One tube of a telescopic mast slides inside another, and its tail needs a runner. The inner tube is stainless, 12 mm outside and 11 mm inside; the outer one has a 13 mm bore.

Take the outer tube's tail as zero. With the mast closed, the inner tube's tail stands at 1 mm. A guide in the outer tube's mouth reaches back to 169 mm, with an end face from 12.2 to 12.6 mm in diameter. The runner must stop against it after exactly 143 mm of travel, with up to 190 N. Behind the inner tube's tail there are 3 mm free.

A drive cord passes through the middle. The next smaller tube has a runner of 10.8 mm, which goes in from behind at assembly and, with the mast closed, ends 0.5 mm behind the inner tube's tail. So the full 11 mm must stay open. The slide is greased once, at assembly. Make 20 a year.

Between the two tubes there is 0.5 mm a side, so the runner is a thin brass sleeve, turned from bar and bonded on the tail.

Its outside is 12.8 mm, for 0.2 mm of play in the bore. Inside it is 12.06 mm, with room for the compound. That leaves a wall of 0.37 mm.

The travel sets the length. To stop after 143 mm, the front end must stand at 169 − 143 = 26 mm with the mast closed, which is 25 mm along the tube. This length also steadies the tube at full stretch. The faces overlap on about 5.5 mm², so the stop's 190 N gives 35 MPa.

At the rear, a 1.5 mm floor closes over the tube's end. It sets the sleeve's place during bonding. The stop pushes the sleeve off the tail, so the bond must hold it, with 190 / 940 = 0.2 MPa. Its hole is 11 mm, flush with the tube, with a 0.4 mm chamfer so that the cord doesn't catch.

CAD program (OpenSCAD, mm):

```openscad
// Sleeve 12.

$fn = 96;

CHAMFER = 0.4;
TUBE_DS = [16, 14, 12, 10, 7.5];
TUBE_WALLS = [0.5, 0.5, 0.5, 0.75];
SECTION_L = 178;
STROKE = 572;
MAST_PLAY = 0.2;
GLUE_PLAY = 0.06;
LEAD_IN = [0.15, 0.6];
BUSH_L = 9;
BUSH_FLANGE = 1;
SLEEVE_FLOOR = 1.5;
CORD_HOLE_D = 5.2;
TUBE_BORES = concat([for (i = [0 : len(TUBE_WALLS) - 1]) TUBE_DS[i] - 2 * TUBE_WALLS[i]], [CORD_HOLE_D]);
SLEEVE_L = SECTION_L - STROKE / 4 - BUSH_L - BUSH_FLANGE;  // at full stroke 35 mm of each stage stay in the next

// Outside from the thin end, then the bore back to it. Origin on the stage's rear end.
module sleeve(stage) {
    seat_r = (TUBE_DS[stage] + GLUE_PLAY) / 2;
    outer_r = (TUBE_BORES[stage - 1] - MAST_PLAY) / 2;
    bore_r = TUBE_BORES[stage] / 2;

    rotate_extrude()
        polygon([
            [outer_r, SLEEVE_L],
            [outer_r, LEAD_IN[1] - SLEEVE_FLOOR],
            [outer_r - LEAD_IN[0], -SLEEVE_FLOOR],
            [bore_r + CHAMFER, -SLEEVE_FLOOR],
            [bore_r, CHAMFER - SLEEVE_FLOOR],
            [bore_r, 0],
            [seat_r, 0],
            [seat_r, SLEEVE_L - LEAD_IN[1]],
            [seat_r + LEAD_IN[0], SLEEVE_L]
        ]);
}

sleeve(2);
```
